- Job: lead a 3.6 mm supply cable from a gripper's body up past the robot's wrist, so that it can't swing into the fingers. It carries none of the gripper's weight.
- Datum: the top of the column's base, z = 0, on the tool axis. All interfaces lie on one radial line.
- Below: a gland with a 10.6 mm bore at radius 26.75, its top at z = 3.3. Towards the tool axis its wall has a slot 5 mm wide, open upward from z = -0.3. The foot must press a foam seal there down to z = 0. An M3 screw is available at radius 15.5, z = 0.
- Between: a disc rises and falls from z = 36 to 57. Its notch is 12.1 mm wide, starts at radius 22.7 and is open through the rim at radius 35.
- Above: an adapter's underside at z = 71.8 has a 5.3 mm hole at radius 26.75, crossed by a radial keyway 3.8 mm wide and 6 mm deep.
- The wrist, radius 37.8, begins at z = 82. Keep 8 mm off it and guide the cable to at least z = 150.
- The bar turns with the arm's last joint. Above z = 128 the arm's next joint branches off the wrist sideways, and a bar close to the wrist keeps its 8 mm only from -20 to +155 degrees of the last joint.
- A snag pulls the cable with 30 N. Fifty a year.

The cable has to start at radius 26.75, pass through the disc's notch and then step out round the wrist. One sintered PA12 piece can follow that path and include its groove and snaps without tooling.

The leg is 10.5 mm wide, leaving 0.8 mm each side in the notch. Its outer face starts to slope outwards at z = 40, within the disc's travel, where the open notch lets it pass. Above the disc the inner face steps out too, to radius 46, 8.2 mm from the wrist, and the bar ends at z = 173. Turned too far, it would strike the branch of the wrist, so -20 to +155 degrees must be set as the last joint's safety limit before the arm runs.

The groove is 4 mm wide and 7.2 mm deep, open to one side so that the cable presses in. Three pairs of nibs narrow it to 3.2 mm. Near the top, half the bar is cut away for 4 mm, so a cable tie bears on the cable itself.

A 10.3 mm round foot enters the gland, and a flat heel takes the screw. At the adapter a 5 mm stud steadies the leg, and a 3.5 mm key through it stops a pull at the top from twisting the grooved leg. The 30 N pull is still to be tested.

CAD program (CadQuery, mm):

```python
"""Bar. The brief's z = 0 is at z = 38.7 here, and its radial line runs towards -Y."""

import math
import cadquery as cq

M3_CLEAR = 3.4
M3_COUNTERBORE = 6.2
RING_TOP = 42
FLOOR_T = 6
BOARD_T = 1.6
BOARD_GAP = 7
HV_BOARD_Z = FLOOR_T + BOARD_GAP
CONTROL_BOARD_Z = HV_BOARD_Z + BOARD_T + BOARD_GAP
SUPPLY_SOCKET = (0, -26.75)
DECK_Z = CONTROL_BOARD_Z + BOARD_T + BOARD_GAP
BOSS_H = 6
GLAND_D = 14
GLAND_BORE = 10.6
COLUMN_Z = DECK_Z + BOSS_H
BASE_T = 2.5
BASE_SCREW_R = 15.5
ADAPTER_Z = 110.5
BAR_W, BAR_T, BAR_Y, BAR_TOP, BAR_EDGE = 10.5, 10, -51, 212, 0.8
LEG_T, LEG_Y, BAR_FOOT = 6.5, SUPPLY_SOCKET[1], COLUMN_Z + BASE_T
KNEE_TOP, KNEE_BOTTOM, BAR_FILLET = 87.5, 78.5, 3.5
HEEL_W, HEEL_T, BAR_PLAY = 4.4, 2.5, 0.3
STUD_D = 5
STUD_L = 5
KEY_W, KEY_L, KEY_EDGE = 3.5, 12, 0.5  # a key through the stud keeps a pull on the lead from twisting the leg
CABLE_D, GROOVE_W, GROOVE_DEPTH, GROOVE_R, GROOVE_BEND_Z = 3.6, 4, 7.2, 15, 109
GROOVE_TURN = math.degrees(math.acos(1 - (LEG_Y - BAR_Y) / (2 * GROOVE_R)))
NIBS, NIB_R, NIB_GAP = [(BAR_Y, 160), (BAR_Y, 114), (LEG_Y, 74)], 1.5, 3.2  # the lead snaps in behind them
TIE_Z, TIE_W = 206, 4


def make_bar():
    """The bar and its leg, with the edges rounded on the front."""
    front, back, leg_front, leg_back = BAR_Y - BAR_T / 2, BAR_Y + BAR_T / 2, LEG_Y - LEG_T / 2, LEG_Y + LEG_T / 2
    rounded = [(back, ADAPTER_Z - 2 * BAR_PLAY), (front, KNEE_TOP), (leg_front, KNEE_BOTTOM)]

    def at_corner(edge):
        centre = edge.Center()
        return any(math.dist((centre.y, centre.z), corner) < 0.1 for corner in rounded)

    def on_front(edge):
        centre = edge.Center()
        return centre.y < BAR_Y - 1 or (centre.y < LEG_Y - 1 and centre.z < GROOVE_BEND_Z - 5)

    return (
        cq.Workplane("YZ", origin=(-BAR_W / 2, 0, 0))
        .polyline([(leg_front, BAR_FOOT), (leg_back, BAR_FOOT), (leg_back, rounded[0][1]), rounded[0], (back, BAR_TOP), (front, BAR_TOP), *rounded[1:]])
        .close()
        .extrude(BAR_W)
        .edges("|X")
        .filter(at_corner)
        .fillet(BAR_FILLET)
        .edges("<X or >X")
        .filter(on_front)
        .fillet(BAR_EDGE)
    )


def make_groove():
    """The lead's channel: down the bar, over to the leg in two bends, and out at the foot."""
    half = GROOVE_W / 2
    inner, outer = GROOVE_R - half, GROOVE_R + half
    upper = (BAR_Y + GROOVE_R, GROOVE_BEND_Z)
    lower = (LEG_Y - GROOVE_R, GROOVE_BEND_Z - 2 * GROOVE_R * math.sin(math.radians(GROOVE_TURN)))
    top, bottom = BAR_TOP + GROOVE_W, BAR_FOOT - GROOVE_W

    def on_arc(centre, radius, angle):
        return (centre[0] + radius * math.cos(math.radians(angle)), centre[1] + radius * math.sin(math.radians(angle)))

    return (
        cq.Workplane("YZ", origin=(-BAR_W / 2, 0, 0))
        .moveTo(BAR_Y + half, top)
        .lineTo(BAR_Y + half, upper[1])
        .threePointArc(on_arc(upper, inner, 180 + GROOVE_TURN / 2), on_arc(upper, inner, 180 + GROOVE_TURN))
        .threePointArc(on_arc(lower, outer, GROOVE_TURN / 2), on_arc(lower, outer, 0))
        .lineTo(LEG_Y + half, bottom)
        .lineTo(LEG_Y - half, bottom)
        .lineTo(LEG_Y - half, lower[1])
        .threePointArc(on_arc(lower, inner, GROOVE_TURN / 2), on_arc(lower, inner, GROOVE_TURN))
        .threePointArc(on_arc(upper, outer, 180 + GROOVE_TURN / 2), on_arc(upper, outer, 180))
        .lineTo(BAR_Y - half, top)
        .close()
        .extrude(GROOVE_DEPTH)
    )


key = (
    cq.Workplane("XY")
    .box(KEY_W, KEY_L, 2 * STUD_L)
    .faces(">Z")
    .edges()
    .chamfer(KEY_EDGE)
    .translate((0, LEG_Y + LEG_T / 2 - KEY_L / 2, ADAPTER_Z))
)
stud = (
    cq.Workplane("XY", origin=(0, LEG_Y, ADAPTER_Z - STUD_L / 2))
    .circle(STUD_D / 2)
    .extrude(1.5 * STUD_L)
    .edges("<Z or >Z")
    .chamfer(STUD_D / 10)
)

foot = cq.Workplane("XY", origin=(0, LEG_Y, BAR_FOOT))
foot_d, foot_h = GLAND_BORE - BAR_PLAY, RING_TOP - BAR_FOOT + 2 * BAR_PLAY
plug = foot.circle(foot_d / 2).extrude(foot_h)
ring = foot.circle(GLAND_D / 2).circle(foot_d / 2).extrude(foot_h)

heel_l = -BASE_SCREW_R - LEG_Y
heel = (
    cq.Workplane("XY", origin=(0, -BASE_SCREW_R, BAR_FOOT))
    .circle(M3_COUNTERBORE / 2)
    .extrude(HEEL_T)
    .union(cq.Workplane("XY", origin=(0, -BASE_SCREW_R - heel_l / 2, BAR_FOOT)).rect(HEEL_W, heel_l).extrude(HEEL_T))
    .cut(cq.Workplane("XY", origin=(0, -BASE_SCREW_R, BAR_FOOT)).circle(M3_CLEAR / 2).extrude(HEEL_T))
)

part = make_bar().union(plug).cut(ring).union(heel).union(stud).union(key).cut(make_groove())

for y, z in NIBS:
    for s in (-1, 1):
        nib = cq.Solid.makeCone(
            NIB_R,
            NIB_R / 2,
            (GROOVE_W - NIB_GAP) / 2,
            pnt=cq.Vector(-CABLE_D / 2 - 1, y + s * GROOVE_W / 2, z),
            dir=cq.Vector(0, -s, 0),
        )
        part = part.union(cq.Workplane(obj=nib))

tie = cq.Workplane("XY", origin=(-BAR_W / 2, BAR_Y, TIE_Z)).box(BAR_W, BAR_T, TIE_W)
part = part.cut(tie)  # here a tie bears on the lead

result = part
```
